An upright circuit board puts its sockets behind a cover's wall. The board must stay on the chassis when the cover comes off. Origin: the board's lower front corner, on its back face; x runs back from the wall, y up, z toward the components.

- Board: 62 x 137 mm, held by M3 screws at (6, 28), (6, 68), (6, 109.5), (56, 6) and (56, 130). Solder tails stand 1.6 mm behind it.
- Chassis: a flat steel face at 60 degrees to the board. Two M4 screws enter it at x = 77.4, z = 5.8, y = 88 and 128.
- Cover wall: inner face at x = -0.5. Two M4 screws come through 4.5 mm holes in it at z = 7.3, y = -7 and 144.
- The sockets must be adjustable by about 1 mm toward the wall.
- Plugs push with about 40 N.
- Dry rooms; 300 a year.

Three planes have to be joined: the board, the wall square to it, and the chassis face at 60 degrees. One folded sheet does this. It is cut by laser from 1.5 mm galvanised steel, which needs no later coating.

The web lies behind nearly the whole board, its far face 8 mm from the board's back. That leaves 6.5 mm of air, enough for the solder tails. Five holes take pressed-in standoffs.

At the back a foot, 25 mm long and 71 mm high, folds through 60 degrees onto the chassis face. Its two slots allow 3 mm of travel along that face. Half of that acts toward the wall: 0.75 mm either way, with a sideways shift of up to 1.3 mm. The cover's screws don't allow that shift. In their 4.5 mm holes the nuts may stand only 0.25 mm aside, which leaves 0.14 mm toward the wall where about 1 mm is needed. So the foot is set with slotted steel shims between it and the chassis, each 0.3 mm thick and up to three at each screw, the same number at both: 0.9 mm of shim and 0.52 mm of travel in the slots bring the sockets 1.04 mm straight toward the wall. The shims are loose pieces, slipped in from the foot's free edge while the cover is off. M4 x 8 screws are long enough for all three: past the foot, the shims and 3 mm of chassis sheet, 2.6 mm is left for a pressed-in nut that stands 2 mm behind the sheet.

At the front two tabs, 12 mm wide, fold up against the wall, one below the board and one above it. Each holds a pressed-in M4 nut, so the cover's screws go in from outside.

CAD program (build123d, mm):

```python
"""Board bracket. A web behind the board, with a foot on the chassis leg and two tabs for the wall's screws. x and y are the board's; z = 0 is the web's far face."""

import math
from build123d import *

HEIGHT = 250
FACE_Z = 7  # this and the other names in _Z are heights in the whole product, from its lowest point
TOP_Z = FACE_Z + HEIGHT
THIN, THICK = 1.5, 3  # sheet; each is bent with an inner radius of its own thickness
CLEARANCE = {2: 2.4, 3: 3.4, 4: 4.5, 5: 5.5, 6: 6.6}
CLINCH_HOLE = {3: 4.2, 4: 5.4, 5: 6.4}
COVER_H = 173
COVER_Z = TOP_Z - COVER_H
WALL = 132
MOTOR_AZIMUTH = 210
WALL_SCREW_X, WALL_SCREW_H = 66.5, (9, 160)
BEARING_W = 16
BEARING_SPAN = 55
HOUSING_Z = 86.5
LIP_L = 9.5
HOUSING_L = LIP_L + BEARING_SPAN + BEARING_W
HOUSING_FLANGE_T = 10
CAP_Z = HOUSING_Z + HOUSING_L
FLOOR_Z = CAP_Z - HOUSING_FLANGE_T  # top of the chassis floor
LEG_IN = 75
BRACKET_SCREW_X = -30
BRACKET_SCREW_H = (31, 71)
BOARD_DEPTH = 62
BOARD_L = 137
BOARD_X, BOARD_SETBACK, BOARD_H = 59.2, 2, 16  # underside; from the wall's outer face; above the cover's underside
BOARD_SCREWS = [(6, 28), (6, 68), (6, 109.5), (56, 6), (56, 130)]
STANDOFF_L = 8
BRACKET_TAB_W, BRACKET_TAB_TO, BRACKET_SHOULDER, BRACKET_RELIEF = 12, 73, 14, 3
BRACKET_FOOT_L, BRACKET_FOOT_FROM, BRACKET_SETTING = 25, 66, 3  # the foot is screwed to the chassis leg, in slots, over up to 0.9 of loose shims
BRACKET_FOLD = 270 - MOTOR_AZIMUTH
FROM_CORNER = (Align.MIN, Align.MIN)


def polar(radius, azimuth):
    return radius * math.cos(math.radians(azimuth)), radius * math.sin(math.radians(azimuth))


def bend_section(plane, centre, t, quadrant):
    """A quarter bend of sheet t about its centre; quadrant is the angle at which it starts."""
    with BuildSketch(plane) as section:
        with Locations(Location(centre, quadrant)):
            Circle(2 * t)
            Circle(t, mode=Mode.SUBTRACT)
            Rectangle(2 * t, 2 * t, align=FROM_CORNER, mode=Mode.INTERSECT)
    return section.sketch


def folded_section(corners, t, radius):
    """A strip of sheet t in the XZ plane: its underside runs through the corners, toward +x."""
    slopes = [math.degrees(math.atan2(z1 - z0, x1 - x0)) for (x0, z0), (x1, z1) in zip(corners, corners[1:])]
    folds = list(zip(slopes[:1] + slopes, slopes + slopes[-1:]))
    top = [Vector(at) + Vector(polar(t / math.cos(math.radians(b - a) / 2), (a + b) / 2 + 90)) for at, (a, b) in zip(corners, folds)]
    with BuildSketch(Plane.XZ) as section:
        Polygon(*corners, *[(p.X, p.Y) for p in top[::-1]], align=None)
        for under, over, (a, b) in list(zip(corners, top, folds))[1:-1]:
            fillet(section.vertices().sort_by_distance(Vector(under))[0], radius + t * (b > a))
            fillet(section.vertices().sort_by_distance(over)[0], radius + t * (b < a))
    return section.sketch


wall, bend = THIN - BOARD_SETBACK, 2 * THIN
far = BOARD_X - STANDOFF_L
low, high = (h - BOARD_H + side * BRACKET_TAB_W / 2 for h, side in zip(WALL_SCREW_H, (-1, 1)))
with BuildPart() as bracket:
    with BuildSketch() as web:
        Polygon((wall + bend, low), (BRACKET_SHOULDER, low), (2 * BRACKET_SHOULDER, 0), (BOARD_DEPTH, 0), (BOARD_DEPTH, BOARD_L),
                (2 * BRACKET_SHOULDER, BOARD_L), (BRACKET_SHOULDER, high), (wall + bend, high), align=None)
        fillet([v for v in web.vertices() if v.X > bend], 3)
        with Locations((0, BRACKET_RELIEF)):
            Rectangle(bend, BOARD_L - 2 * BRACKET_RELIEF, align=FROM_CORNER)
        with Locations(*BOARD_SCREWS):
            Circle(CLINCH_HOLE[3] / 2, mode=Mode.SUBTRACT)
    extrude(amount=THIN)
    for height in WALL_SCREW_H:
        edge = height - BOARD_H + BRACKET_TAB_W / 2
        extrude(bend_section(Plane.XZ.offset(-edge), (wall + bend, bend), THIN, 180), amount=BRACKET_TAB_W)
        with BuildSketch(Plane.YZ.offset(wall)) as tab:
            with Locations((edge - BRACKET_TAB_W, bend)):
                Rectangle(BRACKET_TAB_W, BRACKET_TAB_TO - far - bend, align=FROM_CORNER)
            fillet(tab.vertices().group_by(Axis.Y)[-1], 2)
            with Locations((height - BOARD_H, WALL_SCREW_X - far)):
                Circle(CLINCH_HOLE[4] / 2, mode=Mode.SUBTRACT)
        extrude(amount=THIN)
    # The foot starts at the heel, where the web meets the leg's outer face
    turn = math.radians(BRACKET_FOLD)
    heel_y = (far * math.cos(turn) - LEG_IN - THICK) / math.sin(turn)
    heel, heel_on_leg = heel_y + WALL - BOARD_SETBACK, -far * math.sin(turn) - heel_y * math.cos(turn)
    dx, dz = polar(BRACKET_FOOT_L, BRACKET_FOLD)
    with BuildPart(mode=Mode.PRIVATE) as foot:
        extrude(folded_section([(BOARD_DEPTH - 3, 0), (heel, 0), (heel + dx, dz)], THIN, THIN), amount=BOARD_L - BRACKET_FOOT_FROM, dir=(0, 1, 0))
    with Locations((0, BRACKET_FOOT_FROM)):
        add(foot.part)
    with BuildSketch(Plane(Pos(heel, 0) * Rot(0, -BRACKET_FOLD, 0))):
        with Locations(*[(heel_on_leg - BRACKET_SCREW_X, FLOOR_Z + h - COVER_Z - BOARD_H) for h in BRACKET_SCREW_H]):
            SlotCenterToCenter(BRACKET_SETTING, CLEARANCE[4])
    extrude(amount=THIN, mode=Mode.SUBTRACT)

result = bracket.part
```
